The lower half of a disc-shooting toy robot's head carries the launcher and turns on the body. From the seam's middle (x to its right, y forward, z up), the body's collar has its top at z -20.7, its axis at y -3, a 13.3 mm hole in a 1.7 mm plate and 3.3 mm of depth, for an 11 x 1.5 O-ring; a 1.3 mm floor lies on z -5.1 with 2.2 mm holes at (-20.5, -2), (1, -19) and (-9, 17) and a 2.8 mm one at (3, 17.35), 2.3 mm screws with 4.4 mm heads rise at (21.2, 8) and (-21.2, -9.7), and the upper half has 1.9 mm pins at (-21.3, 14) and (±16.8, -18.1). Discs of 33 x 2.4 mm leave forward on z -3.8, a lever with a 4 mm bore swings 14.5 degrees back about (-20.5, -2), its hub's foot on z -12, its front at rest on y 4.2 beside the right screw (z -6.9 to -4.4) and its 5.2 x 2.6 mm stem leaving rightward at y 0.4 on z -3.8, a spring pulls 5.5 N at (3, 17.35), and a child pulls the head with 70 N; 200,000 yearly.

The collar leaves 3.3 mm of depth, so the neck post ends in a thin flange: 16 mm across and 1.1 mm thick, on an 11 mm post. The post is cored to 8.4 mm, and 70 N over its 39 mm² is only 1.8 MPa. The flange is weaker: it meets the edge of the collar's hole 1.15 mm out from the post, and 70 N over the post's girth of 34.6 mm bends it there with about 12 MPa, still well under the 40 MPa or so at which ABS yields. The weakest place is the head's own bottom round the post, which is only 1.3 mm thick. As a flat plate that meets the shell 16 mm from its middle, it bends at the post with about 28 MPa if the shell holds its edge rigidly, and with 48 MPa if the edge can turn freely. As drawn it may therefore yield under the child's pull. The bottom must grow inward to 2 mm, where there is room under the lever; that brings the stress down to between 12 and 20 MPa. The groove above the flange needs two slides; everything else in this ABS moulding draws vertically.

The mouth is a plain notch in the rim, 37 mm wide and 4.2 mm deep, which leaves the disc about 2 mm on each side. The lever's slot is a notch too, so the lever drops in from above. Its rear end is slanted like the drawn stem and stops it over the full wall.

At rest the lever strikes a flat on the right screw's boss, a solid place for the blow. The screws lie in 4.7 mm wells. Posts with 2 mm pins carry the floor, one of them also being the lever's pivot, and a 2.6 mm peg that reaches into the floor holds the spring.

The model, in FreeCAD:

```python
"""Head bottom."""

import math
import FreeCAD as App
import Part
from FreeCAD import Vector

WALL = 1.3
RIB = 1
DRAFT, POST_DRAFT = 1.5, 0.6  # degrees
PIN_D, PIN_L, PIN_LEAD = 2, 3, 0.3  # these pins only locate
SOCKET_POST_D = 3.8
SOCKET_DEPTH = 4
CLEAR_D = 2.5
BOSS_D = 4.6
WELL_D = 4.7  # the screws lie at the bottom of wells
WELL_BOSS_D, SEAT_T = 7, 1.4
NECK_H = 93.3
SEAM_H, HEAD_AHEAD = 114, 3
NECK_D, NECK_FLANGE_D, NECK_FLANGE_T, NECK_SEAT_L, NECK_LAND = 11, 16, 1.1, 1.7, 0.8
END_PLAY = 0.1  # on each side
NECK_SEAT_D = 13.3
FACE_CONE = 2  # degrees by which the ears' faces fall away from their axis
HEAD_R, CHEEK_ANGLE = 26.5, 38.5  # a sphere that runs out in a cone toward each ear
EAR_RING_R, EAR_RING_X, EAR_CAP_R, EAR_CAP_X, EAR_EDGE = 15.8, 25.9, 12.4, 28.7, 1.5
CHIN_EDGE = 3
PANEL_RISE, PANEL_X, PANEL_BOTTOM, PANEL_ARC = 0.5, 18.3, -8.5, 72
BUMP_W, BUMP_EDGE = 26, 1
BUMP_BOTTOM, BUMP_BOTTOM_BEND = ((28, 0), (27.6, 4.5), (25.6, 8.9)), 15
MOUTH_W, MOUTH_H = 37, 4.2
SCREW_X, RIGHT_SCREW_Y, LEFT_SCREW_Y = 21.2, 8, -9.7
HEAD_SCREWS = ((SCREW_X, RIGHT_SCREW_Y), (-SCREW_X, LEFT_SCREW_Y))
FLOOR_PEGS = ((1, -19), (-9, 17))
HEAD_PINS = ((-21.3, 14), (16.8, -18.1), (-16.8, -18.1))
TRACK_Z = -3.8
SLIDE_PLAY = 0.2
PIVOT, HUB_D, SWING = (-20.5, -2), 6.6, 14.5
ARM_T = 2.5
ARM_TOP = -5.7
BUMPER_Y = 4.2
HANDLE_Y = 0.4
STEM_W = 5.2
SPRING_WIRE = 0.45
SPRING_FITTED = 21.5
SPRING_X, SPRING_Y, HOOK_PEG_D = 3, -1, 2.6  # this peg and the lever's end in the floor, which keeps the spring's hooks on

ORIGIN, RIGHT, UP = Vector(0, 0, 0), Vector(1, 0, 0), Vector(0, 0, 1)


def swung(x, y, angle=SWING):
    """Where a point of the lever lies when it is drawn."""
    at = App.Rotation(UP, -angle).multVec(Vector(x - PIVOT[0], y - PIVOT[1], 0))
    return at.x + PIVOT[0], at.y + PIVOT[1]


HOOK_AT = (HOOK_PEG_D + SPRING_WIRE) / 2 + 0.05  # from the spring's end to the peg in its hook
ANCHOR_Y = SPRING_Y + SPRING_FITTED - 2 * HOOK_AT
NECK_Z = NECK_H - SEAM_H
FAR = 60


def slope(degrees):
    return math.tan(math.radians(degrees))


def both_sides(half):
    """A symmetric outline from its right half."""
    return [*half, *((-x, y) for x, y in reversed(half) if x)]


def upright(points):
    """A profile of radius and height, revolved about z."""
    outline = [Vector(r, 0, z) for r, z in points]
    return Part.Face(Part.makePolygon(outline + outline[:1])).revolve(ORIGIN, UP, 360)


def taper(d, z0, z1, lean=POST_DRAFT):
    """A post or cored hole, d across at z0, that widens toward z1."""
    return upright([(0, z0), (d / 2, z0), (d / 2 + abs(z1 - z0) * slope(lean), z1), (0, z1)])


def drafted(points, z0, z1, lean):
    """A prism on a counterclockwise outline at z0, whose sides lean outward toward z1."""
    start = [Vector(x, y, z0) for x, y in points]
    spread = abs(z1 - z0) * slope(lean)
    end = []
    for before, at, after in zip(start[-1:] + start[:-1], start, start[1:] + start[:1]):
        a, b = (at - before).normalize(), (after - at).normalize()
        end.append(at + (a + b).cross(UP) * (spread / (1 + a.dot(b))) + UP * (z1 - z0))
    return Part.makeLoft([Part.makePolygon(p + p[:1]) for p in (start, end)], True, True)


def pin(d, length):
    """A pin that points down from z = 0, with its lead-in; mirrored for use here."""
    return upright([(0, 0), (d / 2, 0), (d / 2, PIN_LEAD - length), (d / 2 - PIN_LEAD, -length), (0, -length)])


def socket():
    """A pin's hole that runs up from z = 0, with its lead-in; mirrored for use here."""
    r = PIN_D / 2
    return upright([(0, 0), (r + PIN_LEAD / 2, 0), (r, PIN_LEAD), (r, PIN_L - PIN_LEAD / 2), (r - 0.1, SOCKET_DEPTH), (0, SOCKET_DEPTH)])


def arc_points(x, y, r, start, end):
    """Three points of an arc about (x, y), between two angles in degrees."""
    angles = [math.radians(d) for d in (start, (start + end) / 2, end)]
    return [(x + r * math.cos(t), y + r * math.sin(t)) for t in angles]


def skull(inset=0):
    """The sphere with its stepped ears, revolved about x from the front."""
    r, a = HEAD_R - inset, math.radians(CHEEK_ANGLE)
    cheek = (r * math.sin(a), r * math.cos(a))
    ring_r, cap_r, ring_x, cap_x = EAR_RING_R - inset, EAR_CAP_R - inset, EAR_RING_X - inset, EAR_CAP_X - inset
    root = (cheek[0] + (cheek[1] - ring_r) / math.tan(a), ring_r)
    step = (ring_x, cap_r)
    edge = 0 if inset else EAR_EDGE

    # The ring's rounded edge
    ring_end = ring_x - (ring_r - cap_r) * slope(2 * FACE_CONE)
    ring = arc_points(ring_end - edge / slope(45 + FACE_CONE), ring_r - edge, edge, 90, 2 * FACE_CONE)

    # The cap is a shallow dome, centred on the ears' axis, with a rounded edge
    dome_r = cap_r / math.sin(math.radians(2 * FACE_CONE))
    dome_x = cap_x - dome_r
    low = math.degrees(math.asin((cap_r - edge) / (dome_r - edge)))
    cap_edge_x = dome_x + math.sqrt((dome_r - edge) ** 2 - (cap_r - edge) ** 2)
    cap = arc_points(cap_edge_x, cap_r - edge, edge, 90, low)
    dome = [cap[-1], arc_points(dome_x, 0, dome_r, low, 0)[1], (cap_x, 0)]

    # From the cheek out to the ears' axis: two points make a line, three an arc
    steps = [(cheek, root), (root, ring[0]), ring, (ring[-1], step), (step, cap[0]), cap, dome]
    if inset:
        steps = [s for s in steps if s not in (ring, cap)]
    sides = []
    for way in (1, -1):
        edges = []
        for path in steps:
            points = [Vector(way * x, y, 0) for x, y in path]
            edges.append(Part.makeLine(*points) if len(points) == 2 else Part.Arc(*points).toShape())
        sides.append(edges)
    right, left = sides
    axis = Part.makeLine(Vector(cap_x, 0, 0), Vector(-cap_x, 0, 0))
    crown = Part.Arc(Vector(-cheek[0], cheek[1], 0), Vector(0, r, 0), Vector(cheek[0], cheek[1], 0)).toShape()
    profile = Part.Face(Part.Wire(right + [axis] + left[::-1] + [crown]))
    return profile.revolve(ORIGIN, RIGHT, 180)


def back_panel(start, arc):
    """The raised panel on the back of the head, over an arc that begins start degrees from the front."""
    r = HEAD_R + PANEL_RISE
    edge = (PANEL_X, math.sqrt(r * r - PANEL_X ** 2))
    points = [Vector(x, y, 0) for x, y in both_sides([edge, (PANEL_X + 1, edge[1] - 2), (PANEL_X, EAR_CAP_R)])]
    crown = Part.Arc(points[-1], Vector(0, r, 0), points[0]).toShape()
    profile = Part.Face(Part.Wire(Part.makePolygon(points).Edges + [crown]))
    return profile.rotated(ORIGIN, RIGHT, start).revolve(ORIGIN, RIGHT, arc)


def bump(profile, bend, inset=0):
    """The block on the back of the head, built up from the seam; mirrored for use here."""
    low, corner, high = [Vector(r - inset, 0, z - inset * (z > 0) / 2) for r, z in profile]
    a, b = (low - corner).normalize(), (high - corner).normalize()
    half = a.getAngle(b) / 2
    start, end = corner + a * (bend / math.tan(half)), corner + b * (bend / math.tan(half))
    middle = corner + (a + b).normalize() * (bend / math.sin(half) - bend)
    outline = Part.makePolygon([end, high, Vector(0, 0, high.z), ORIGIN, low, start])
    section = Part.Face(Part.Wire(outline.Edges + [Part.Arc(start, middle, end).toShape()]))
    w = BUMP_W / 2 - inset
    block = section.revolve(ORIGIN, UP, 360).common(
        drafted([(-w, -FAR), (w, -FAR), (w, 0), (-w, 0)], 0, HEAD_R, -2 * DRAFT))
    if not inset:
        sides = [e for e in block.Edges if abs(e.CenterOfMass.x) > BUMP_W / 2 - 1
                 and e.CenterOfMass.y < -HEAD_R / 2 and e.CenterOfMass.z > 0.01]
        block = block.makeFillet(BUMP_EDGE, sides)
    return block


def rim_notches(reach=FAR / 2):
    """The mouth, and the slot in the right ear, whose rear end stops the drawn lever."""
    front, inner = HANDLE_Y + STEM_W / 2 + 0.5, EAR_RING_X - 2 * WALL
    rear = [swung(x, HANDLE_Y - STEM_W / 2) for x in (inner, inner + reach)]
    half = [(MOUTH_W / 2 - MOUTH_H * slope(2 * DRAFT), -MOUTH_H), (MOUTH_W / 2, 0)]
    outline = [Vector(x, HEAD_R / 2, z) for x, z in both_sides(half)]
    mouth = Part.Face(Part.makePolygon(outline + outline[:1])).extrude(Vector(0, reach, 0))
    slot = drafted([*rear, (rear[1][0], front), (rear[0][0], front)], -MOUTH_H, 0, 2 * DRAFT)
    return mouth.fuse(slot)


def under_chin(inset=0):
    """What lies below the head's shallow cone of a bottom."""
    land, z = NECK_SEAT_D / 2 + NECK_LAND, NECK_Z + inset
    below = upright([(0, z), (land, z), (land + FAR / 2, z + FAR / 2 * slope(DRAFT)), (land + FAR / 2, -FAR), (0, -FAR)])
    return below.translated(Vector(0, -HEAD_AHEAD, 0))


def well_outline(x, y, r, z):
    """The outline of a well's boss, a slot that runs outward from its screw."""
    reach = WELL_BOSS_D
    wire = Part.Wire([
        Part.Arc(Vector(0, r, 0), Vector(-r, 0, 0), Vector(0, -r, 0)).toShape(),
        Part.makeLine(Vector(0, -r, 0), Vector(reach, -r, 0)),
        Part.Arc(Vector(reach, -r, 0), Vector(reach + r, 0, 0), Vector(reach, r, 0)).toShape(),
        Part.makeLine(Vector(reach, r, 0), Vector(0, r, 0)),
    ])
    wire.Placement = App.Placement(Vector(x, y, z), App.Rotation(UP, 45 if x > 0 else 225))
    return wire


floor = TRACK_Z - WALL
room = skull(WALL).mirror(ORIGIN, UP)
room = room.fuse(bump(BUMP_BOTTOM, BUMP_BOTTOM_BEND, WALL + PANEL_RISE).mirror(ORIGIN, UP))
room = room.cut(under_chin(WALL))
# The wells' bosses run out into the corners of the ears.
for x, y in HEAD_SCREWS:
    room = room.cut(Part.makeLoft([
        well_outline(x, y, WELL_BOSS_D / 2, floor),
        well_outline(x, y, WELL_BOSS_D / 2 + HEAD_R * slope(POST_DRAFT), floor - HEAD_R),
    ], True, True))
# A flat on the right boss takes the lever's blow.
x0, x1 = SCREW_X - BOSS_D / 2, SCREW_X + BOSS_D / 2
y0, y1 = BUMPER_Y, BUMPER_Y + WELL_BOSS_D / 2
room = room.cut(drafted([(x0, y0), (x1, y0), (x1, y1), (x0, y1)], floor, floor - HEAD_R, POST_DRAFT))
for x, y in (PIVOT, *FLOOR_PEGS):
    room = room.cut(taper(SOCKET_POST_D, floor, -HEAD_R).translated(Vector(x, y, 0)))
# The lever's hub stands on a rib beside its post.
rib_z = TRACK_Z + ARM_TOP - ARM_T
x0, x1 = PIVOT[0] - RIB / 2, PIVOT[0] + RIB / 2
y1 = PIVOT[1] + HUB_D / 2
y0 = y1 - HUB_D - 2
room = room.cut(drafted([(x0, y0), (x1, y0), (x1, y1), (x0, y1)], rib_z, rib_z - HEAD_R, POST_DRAFT))
anchor = Vector(SPRING_X, ANCHOR_Y, 0)
room = room.cut(taper(SOCKET_POST_D, TRACK_Z + ARM_TOP, -HEAD_R).translated(anchor))
room = room.cut(taper(HOOK_PEG_D, TRACK_Z - SLIDE_PLAY, TRACK_Z + ARM_TOP).translated(anchor))
for x, y in HEAD_PINS:
    room = room.cut(taper(SOCKET_POST_D, 0, -HEAD_R).translated(Vector(x, y, 0)))

rim = math.sqrt((HEAD_R + PANEL_RISE) ** 2 - PANEL_BOTTOM ** 2)
panel = back_panel(180, PANEL_ARC).common(
    upright([(0, 1), (rim + 5, 1), (rim + 5, PANEL_BOTTOM + 3), (rim - 5, PANEL_BOTTOM - 3), (0, PANEL_BOTTOM - 3)]))

part = skull().mirror(ORIGIN, UP).cut(under_chin())
chin = [e for e in part.Edges if all(abs(v.Z - NECK_Z - 0.4) < 0.3 for v in e.Vertexes)
        and e.valueAt((e.FirstParameter + e.LastParameter) / 2).Length > HEAD_R - 0.1]
part = part.makeFillet(CHIN_EDGE, chin)
part = part.fuse(panel)
part = part.fuse(bump(BUMP_BOTTOM, BUMP_BOTTOM_BEND).mirror(ORIGIN, UP))
r, flange = NECK_D / 2, NECK_Z - NECK_SEAT_L - 2 * END_PLAY
end = flange - NECK_FLANGE_T
neck_at = Vector(0, -HEAD_AHEAD, 0)
neck = upright([(0, NECK_Z + 0.5), (r, NECK_Z + 0.5), (r, flange), (NECK_FLANGE_D / 2, flange - 0.15), (NECK_FLANGE_D / 2 - 0.1, end), (0, end)])
part = part.fuse(neck.translated(neck_at))
part = part.cut(taper(NECK_D - 2 * WALL, end + NECK_FLANGE_T, NECK_Z + 2 * WALL, DRAFT).translated(neck_at))
part = part.cut(room)
part = part.cut(rim_notches())
for x, y in HEAD_SCREWS:
    part = part.cut(taper(WELL_D, floor - SEAT_T, -HEAD_R).translated(Vector(x, y, 0)))
    part = part.cut(Part.makeCylinder(CLEAR_D / 2, HEAD_R, Vector(x, y, -HEAD_R / 2)))
for x, y in (PIVOT, *FLOOR_PEGS):
    part = part.fuse(pin(PIN_D, WALL - 0.2).mirror(ORIGIN, UP).translated(Vector(x, y, floor)))
for x, y in HEAD_PINS:
    part = part.cut(socket().mirror(ORIGIN, UP).translated(Vector(x, y, 0)))

result = part.removeSplitter()
Part.show(result)
```
